Design the arm that joins a hexacopter's hub to one motor. Measure everything from the hub's centre, outward along the arm.

Four split clamps grip it, each 6 mm thick with a 16 mm round bore. Two belong to the hub, centred at 105 and 121 mm. Two belong to the motor mount, at 402.5 and 451.5 mm. In every clamp a 2 mm stud reaches 1 mm into the bore from above, and another from below. These studs must set the motor's distance and keep it level, within 1.5° about the arm, without any measuring.

The motor lifts 20 N at 425 mm. Its three 4 mm leads need a covered way into the hub. Inside the hub, keep clear of the boards, which reach out to 90 mm. At the far end, don't pass the outer clamp's face.

We fly outdoors and count grams. 6,000 a year.

Leads inside and round clamps outside call for a tube. I take roll-wrapped carbon/epoxy, 16 mm outside with a 1 mm wall. The 14 mm bore passes three 4 mm leads easily.

The outer hub clamp sees 20 x 304 = 6,080 N mm. With the stud holes cut out of the wall, that makes about 44 MPa against 450. The motor rises about 2.3 mm at 60 GPa.

The tube is sawn to 357.5 mm. It starts at 97 mm, 5 mm past the inner clamp and clear of the boards, and ends at 454.5 mm, flush with the outer one. The leads run over both ends, and a sharp sawn carbon edge can chafe through to the copper and short them in flight. So the edges of both ends are broken 0.2 mm by hand, inside and out, before any leads go in.

Holes of 2.1 mm go through both walls at 8, 24, 305.5 and 354.5 mm from the inner end. Each stud has 0.05 mm of play at 7.5 mm radius, which is 0.4° at the hub and as much at the mount. That leaves about 0.7° for drilling error, so all four holes are drilled in one jig, without turning the tube.

CAD program (FreeCAD, mm):

```python
"""Arm tube. It runs outward along Z from its inner end, which lies 97 mm from the hub's centre; X is upright in the frame."""

import FreeCAD as App
import Part
from FreeCAD import Vector

WHEELBASE = 850
MOTOR_R = WHEELBASE / 2
TUBE_D, TUBE_WALL = 16, 1  # stock carbon tube, 16 x 14
# The sawn ends' edges are broken 0.2 by hand, inside and out, since leads run over them; they are drawn sharp
ARM_OVERRUN = 5  # the tube runs on past the inner clamp
KEY_HOLE = 2.1  # through the arm at each clamp, drilled in one jig
CLAMP_THICK = 6
ROOT_CLAMPS = (105, 121)  # from the hub's centre
MOUNT_CLAMPS = (-22.5, 26.5)  # from the motor's axis; a flat motor base over 45 across needs 2 mm spacers to clear the heads of the screws that close these clamps
ARM_START = ROOT_CLAMPS[0] - CLAMP_THICK / 2 - ARM_OVERRUN
MOUNT_END = MOUNT_CLAMPS[1] + CLAMP_THICK / 2
ARM_LENGTH = MOTOR_R + MOUNT_END - ARM_START
ARM_HOLES = [(Vector(0, 0, x - ARM_START), Vector(1, 0, 0)) for x in (*ROOT_CLAMPS, *(MOTOR_R + x for x in MOUNT_CLAMPS))]  # place and direction


def tube(diameter, length):
    outside = Part.makeCylinder(diameter / 2, length)
    bore = Part.makeCylinder(diameter / 2 - TUBE_WALL, length)
    return outside.cut(bore)


arm = tube(TUBE_D, ARM_LENGTH)
for place, way in ARM_HOLES:
    arm = arm.cut(Part.makeCylinder(KEY_HOLE / 2, 2 * TUBE_D, place - way * TUBE_D, way))

result = arm
Part.show(result)
```
